One of the wrist motors drives a wheel of 58 teeth, module 1.5, 20°, whose centre is 66 mm from the motor shaft. We need the pinion for it.

Put your zero at the shaft's collar. The wheel's teeth are at 23 to 37 mm. On the wheel's axis there is a second wheel, 81 mm across, at 0 to 14 mm, and the pinion must slide in and out past it with the motor. A third wheel closes the space at 48 mm, and that also has to leave room for whatever holds the pinion on.

The shaft is 24 mm thick and 36 mm long, with an 8 x 7 key and an M6 thread in its end. Peak torque is 14.7 N m. It runs in grease. 800 a year, one per robot.

Thirty teeth give the 66 mm centres: 1.5 × (30 + 58) / 2. They are 48 mm over the tips. The second wheel leaves a radius of 66 − 40.5 = 25.5 mm, so the pinion slides past it with 1.5 mm to spare.

The teeth are 14 mm wide and sit at the far end of a 37 mm body, in line with their wheel. The rest is a hub of 38 mm. It lies below the tooth root of 41.25 mm, so the hob runs out freely, and it leaves 3.3 mm of steel at the keyway's corners.

The body is 1 mm longer than the shaft, so a washer and screw in the shaft's end clamp the pinion and not the shaft. That leaves 11 mm for them before the third wheel. The tooth force is 14.7 / 0.0225 = 653 N, about 87 MPa at the root. The pinion is 16MnCr5, turned, hobbed and case-hardened, with a ground bore.

The model, in build123d:

```python
"""J5 pinion. z = 0 is its toothed end, 37 mm from the shaft's collar; z runs back toward the collar."""

import math
from collections import namedtuple
from build123d import *

MID = (0, 0)
LEAD_IN = 0.6
BACKLASH = 0.04  # off a tooth's thickness, where a gear gives no figure of its own; this pinion has 0.1
R18, R38 = 9.7, 16.7  # pipe threads R 1/8 and R 3/8
PITCH = {3: 0.5, 4: 0.7, 5: 0.8, 6: 1, 8: 1.25, 10: 1.5, 12: 1.75, 16: 2, 20: 2.5, 27: 2, R18: 0.9, R38: 1.35}
Key = namedtuple("Key", "width height seat length")  # DIN 6885, form A
SIDES = {"+X": ((1, 0, 0), (0, 1, 0)), "-X": ((-1, 0, 0), (0, 1, 0)), "+Y": ((0, 1, 0), (1, 0, 0)),
         "-Y": ((0, -1, 0), (1, 0, 0)), "+Z": ((0, 0, 1), (1, 0, 0)), "-Z": ((0, 0, -1), (1, 0, 0))}
Motor = namedtuple("Motor", "frame pilot circle screw flange length cap cap_d shaft collar reach key socket")
SMALL = Motor(100, 95, 115, 6, 10, 190, 28, 76, 24, 18, 54, Key(8, 7, 4, 28), 26)
Gear = namedtuple("Gear", "module teeth width thin", defaults=[BACKLASH])
J5_PINION = Gear(1.5, 30, 14, 0.1)
J6_PINION = Gear(1.5, 36, 14, 0.1)
PINION_LENGTH = 37


def spot(side, level, at=MID):
    return {"X": (level, at[0], at[1]), "Y": (at[0], level, at[1]), "Z": (at[0], at[1], level)}[side[1]]


def on(side, level, at=MID, turn=0):
    """A place whose z looks out of that side."""
    return Plane(spot(side, level, at), SIDES[side][1], SIDES[side][0]).location * Rot(0, 0, turn)


def outline(corners):
    """A face through corners (u, v, edge): a positive edge is a chamfer, a negative one a radius."""
    ends = []
    for before, here, after in zip(corners[-1:] + corners, corners, corners[1:] + corners[:1]):
        p, edge = Vector(here[:2]), here[2] if len(here) > 2 else 0
        a, b = (Vector(before[:2]) - p).normalized(), (Vector(after[:2]) - p).normalized()
        half = math.radians(a.get_angle(b)) / 2
        back = edge if edge >= 0 else -edge / math.tan(half)
        crown = p + (a + b).normalized() * (edge - edge / math.sin(half)) if edge < 0 else None
        ends.append((p + a * back, crown, p + b * back))
    edges = []
    for (start, crown, end), following in zip(ends, ends[1:] + ends[:1]):
        if (end - start).length > 1e-6:
            edges.append(Edge.make_line(start, end) if crown is None else Edge.make_three_point_arc(start, crown, end))
        if (following[0] - end).length > 1e-6:
            edges.append(Edge.make_line(end, following[0]))
    face = Face(Wire(edges))
    return face if face.normal_at().Z > 0 else -face


def half_section(profile):
    return outline([(d / 2, *rest) for d, *rest in profile])


def turned(profile, at=Location(), mode=Mode.ADD):
    """Revolves a profile of (diameter, z, edge) about the z of that place."""
    revolve(at * (Plane.XZ * half_section(profile)), Axis.Z.located(at), mode=mode)


def oblong(w, h, r=0, at=MID):
    return [(at[0] + u * w / 2, at[1] + v * h / 2, -r) for u, v in ((-1, -1), (1, -1), (1, 1), (-1, 1))]


def cutter(c):
    """The room that a machined feature takes, below z = 0."""
    deep = abs(c.top - c.floor)
    if c.kind == "spigot":
        profile = [(c.size[0] - 2 * LEAD_IN, 0), (c.size[1], 0), (c.size[1], -deep), (c.size[0], -deep), (c.size[0], -LEAD_IN)]
    elif isinstance(c.size, tuple):
        return Solid.extrude(outline(oblong(*c.size)), (0, 0, -deep))
    elif c.kind == "fit":
        profile = [(0, 0), (c.size + 2 * LEAD_IN, 0), (c.size, -LEAD_IN), (c.size, -deep), (0, -deep)]
    elif c.kind in ("tap", "port"):
        core = c.size - PITCH[c.size]
        thread, drilled = (deep, deep + 2 * PITCH[c.size]) if c.kind == "tap" else (port_depth(c.size), deep)
        profile = [(0, 0), (c.size, 0), (c.size, -thread), (core, -thread), (core, -drilled), (0, -drilled)]
    else:
        profile = [(0, 0), (c.size, 0), (c.size, -deep), (0, -deep)]
    return Solid.revolve(Plane.XZ * half_section(profile), 360, Axis.Z)


def plug_length(d):
    return 7 if d == R18 else 10


def port_depth(d):
    return plug_length(d) + math.ceil(1.6 * PITCH[d])


def machined(cuts):
    add([on(c.side, c.top, at) * cutter(c) for c in cuts for at in c.at], mode=Mode.SUBTRACT, clean=False)


def flank(module, teeth, thin=BACKLASH):
    """(radius, half the tooth's angle) at root, start of the involute, its middle and tip; 20 degrees."""
    pitch, angle = module * teeth / 2, math.radians(20)
    base, root, tip = pitch * math.cos(angle), pitch - 1.25 * module, pitch + module
    start = max(base, root)

    def half(r):
        roll = math.acos(min(base / r, 1))
        return (math.pi * module / 2 - thin) / (2 * pitch) + math.tan(angle) - angle - math.tan(roll) + roll
    return [(r, half(r)) for r in (root, start, 0.55 * start + 0.45 * tip, tip)]


def toothed(gear, z):
    """Cuts the gaps of a spur gear from z upward; a tooth lies on +x."""
    step, points = math.pi / gear.teeth, flank(gear.module, gear.teeth, gear.thin)
    low, high = ([Vector(r * math.cos(step + s * (step - a)), r * math.sin(step + s * (step - a)), z) for r, a in points] for s in (-1, 1))
    over = [p + (p - Vector(0, 0, z)).normalized() for p in (low[3], high[3])]
    edges = [Edge.make_three_point_arc(*side[1:]) for side in (low, high)]
    lines = [(low[0], high[0]), (low[0], low[1]), (high[0], high[1]), (low[3], over[0]), (high[3], over[1]), over]
    edges += [Edge.make_line(a, b) for a, b in lines if (a - b).length > 1e-6]
    with PolarLocations(0, gear.teeth):
        add(Solid.extrude(Face(Wire(edges)), (0, 0, gear.width)), mode=Mode.SUBTRACT, clean=False)


def tip_d(gear):
    return gear.module * (gear.teeth + 2)


def keyway_top(bore, key):
    return bore / 2 + key.height - key.seat + 0.2


def keyway(bore, key, z0, z1):
    with Locations((0, 0, z0)):
        Box(keyway_top(bore, key), key.width, z1 - z0, align=(Align.MIN, Align.CENTER, Align.MIN), mode=Mode.SUBTRACT)


C = LEAD_IN


def gear_profile(gear, bore, hub=0, below=0, above=0):
    """A gear blank with its teeth from z = 0, and a hub to either side."""
    tip, top = tip_d(gear), gear.width + above
    return [(bore, -below, C), *[(hub, -below), (hub, 0)] * bool(below), (tip, 0, C), (tip, gear.width, C), *[(hub, gear.width), (hub, top)] * bool(above), (bore, top, C)]


J5_PINION_PROFILE, J6_PINION_PROFILE = (gear_profile(gear, SMALL.shaft, 38, above=PINION_LENGTH - gear.width) for gear in (J5_PINION, J6_PINION))
gear = J5_PINION
profile = J5_PINION_PROFILE
key = SMALL.key
cuts = ()

with BuildPart() as piece:
    turned(profile)
    toothed(gear, 0)
    if key:
        keyway(profile[0][0], key, profile[0][1], profile[-1][1])
    if cuts:
        machined(cuts)

result = piece.part
```
